Two loose arc magnets must stay tight in a motor's can without glue. Your part sits in one of the two gaps between them and pushes them apart.

With z from the can's front face, the can's bore is 25.9 mm and its front wall ends at z 0.9. The gap runs from 150° to 210° round the shaft. The magnets reach from z 4.2 to 24.2, and their far sides bear on stops at z 20. A rotor 17.5 mm across turns inside, and a plastic stop begins at z 24.5.

Each magnet weighs 8.1 g and must hold through a 100 g knock in the post, so push each with 8 N or more. The part goes in from the open rear, by machine. Volume is 2,000,000 a year.

A hairpin of 1.4 mm spring-steel wire does this in one bent piece, with no waste and no curing time. It lies flat across the gap, well clear of the rotor.

The nose has a 3 mm bend radius and stops on the can's front wall, which sets the depth without a gauge. From there the two flanks spread by about 9° each to knees at z 20. The knees press into the corners between the bore and the magnets' sides. They are level with the stops on the far sides, so the push doesn't tilt a magnet. Beyond the knees the legs run straight along the magnets to their ends.

The nose is bent wider than it sits, for an estimated 12 N on each magnet. The bore takes a share of the push, so each leg gives about 13.4 N. Over the 18.4 mm from knee to nose that is 247 N mm, or about 920 MPa in the wire, which spring wire bears.

The part in CadQuery (millimetres):

```python
"""Magnet spring, drawn as it sits.

z = 0 is the inner face of the can's front wall, 0.9 behind the can's front face.
The spring is drawn about 0°; half a turn round the shaft puts it in its gap, about 180°.
"""

import math
import cadquery as cq

POLES = (90, 270)  # the middles of the magnets, and the brushes
CAN_D = 27.7
WALL = 0.9
STOP_AT = 4.2
MAGNET_L = 20
MAGNET_ARC = 120
SPRING_D, SPRING_KNEE_AT, SPRING_R = 1.4, 20, 3
CAN_BORE = CAN_D - 2 * WALL
MAGNET_END = STOP_AT + MAGNET_L


def polar(r, angle):
    return r * math.cos(math.radians(angle)), r * math.sin(math.radians(angle))


def spring_points():
    """Its nose stops on the can's front wall. Its knees press into the corners between the can's bore and the magnets' sides."""
    r = (CAN_BORE - SPRING_D) / 2
    x, y = polar(r, POLES[0] - MAGNET_ARC / 2 - math.degrees(math.asin(SPRING_D / 2 / r)))
    centre, knee, end = SPRING_D / 2 + SPRING_R, SPRING_KNEE_AT - WALL, MAGNET_END - WALL
    flank = math.atan2(y, knee - centre) - math.asin(SPRING_R / math.hypot(y, knee - centre))
    apex = centre - SPRING_R / math.sin(flank)
    return [(x, -y, end), (x, -y, knee), (x, 0, apex), (x, y, knee), (x, y, end)]


points = spring_points()
path = cq.Wire.makePolygon([cq.Vector(*p) for p in points]).fillet(SPRING_R)

result = (
    cq.Workplane("XY", origin=points[0])
    .circle(SPRING_D / 2)
    .sweep(path, clean=False)
)
```
